A shielded socket needs an electrical contact between its metal body and each side of the plug's shell. Take x from the socket's centre and y back from its front, in mm.

- The plug's side passes at x 5.84, entering from the front, 750 times. Press on it with about 1 N or more.
- The port's wall is at x 5.95. A groove in it, 2.8 high, has its floor at x 6.5 at the rear and 6.59 at the front, and is open to the rear for fitting.
- At the groove's front a keeper covers y 1.3 to 2.1; its outer face slopes from x 6.45 to 6.2.
- At the rear a post (x 4.45 to 5.55) ends at y 11.4, and a circuit board closes the space at y 11.6.
- Nothing may catch the plug's front edge.
- Indoors, -10 to 60 °C.
- Two per socket: 1,000,000 a year.

With only 0.55 of groove depth, a thin leaf is the spring that fits. It is stamped from 0.1 mm 301 spring steel, 2.7 wide, and nickel plated for contact.

The leaf bows inward to a crest at y 3.8. Its face there is at about x 5.62, so the plug must push it out by at least 0.2. The front slope, about 24 degrees, leads the plug in.

The free tip is aimed about 0.1 past its place on the groove's floor, which adds to the leaf's bend, and so to its force, once a plug presses on the crest. Without a plug the leaf lies loose, for its foot has 0.1 of play; the keeper then holds the tip beyond x 6.2, out of the plug's way. At the rear a foot turns inward to x 5. It lies in the 0.2 space between post and board, which stops the leaf sliding either way. The pressing force has to be gauged on samples.

The part in CadQuery (millimetres):

```python
"""Shield spring."""

import cadquery as cq

PORT_W = 11.9
LEAF_T = 0.1
LEAF_W = 2.7
LEAF_R = 0.45
LEAF_TIP = 1.6
LEAF_CREST = (5.65, 3.8)
LEAF_ROOT, LEAF_FOOT, LEAF_PRELOAD, GROOVE_D = 10, 5, 0.2, 0.55
BOARD_Y = 11.6


def leaf_line():
    """The shield leaf's middle line in plan, from its foot to its tip."""
    wall, foot = PORT_W / 2 + GROOVE_D - LEAF_T / 2, BOARD_Y - LEAF_T / 2
    return [(LEAF_FOOT, foot), (wall, foot), (wall, LEAF_ROOT), LEAF_CREST, (wall + LEAF_PRELOAD, LEAF_TIP)]


def side_line(points, distance):
    """The line moved sideways, to the right of its run, with sharp corners."""
    points = [cq.Vector(*p) for p in points]
    normals = [(b - a).normalized().cross(cq.Vector(0, 0, 1)) for a, b in zip(points, points[1:])]
    before, after = normals[:1] + normals, normals + normals[-1:]
    return [(p + (m + n) * (distance / (1 + m.dot(n)))).toTuple() for p, m, n in zip(points, before, after)]


def upright_edges(corners):
    """Selects the upright edges at three corners of the plan."""
    a, b, c = [cq.selectors.NearestToPointSelector(p) for p in corners]
    return a + b + c


points = leaf_line()
thickness = LEAF_T
radius = LEAF_R
width = LEAF_W

right = side_line(points, thickness / 2)
left = side_line(points, -thickness / 2)

# the leaf bends right twice, then left at its crest
inner = [right[1], right[2], left[3]]
outer = [left[1], left[2], right[3]]

result = (
    cq.Workplane("XY", origin=(0, 0, -width / 2))
    .polyline([p[:2] for p in right + left[::-1]])
    .close()
    .extrude(width)
    .edges(upright_edges(inner))
    .fillet(radius)
    .edges(upright_edges(outer))
    .fillet(radius + thickness)
)
```
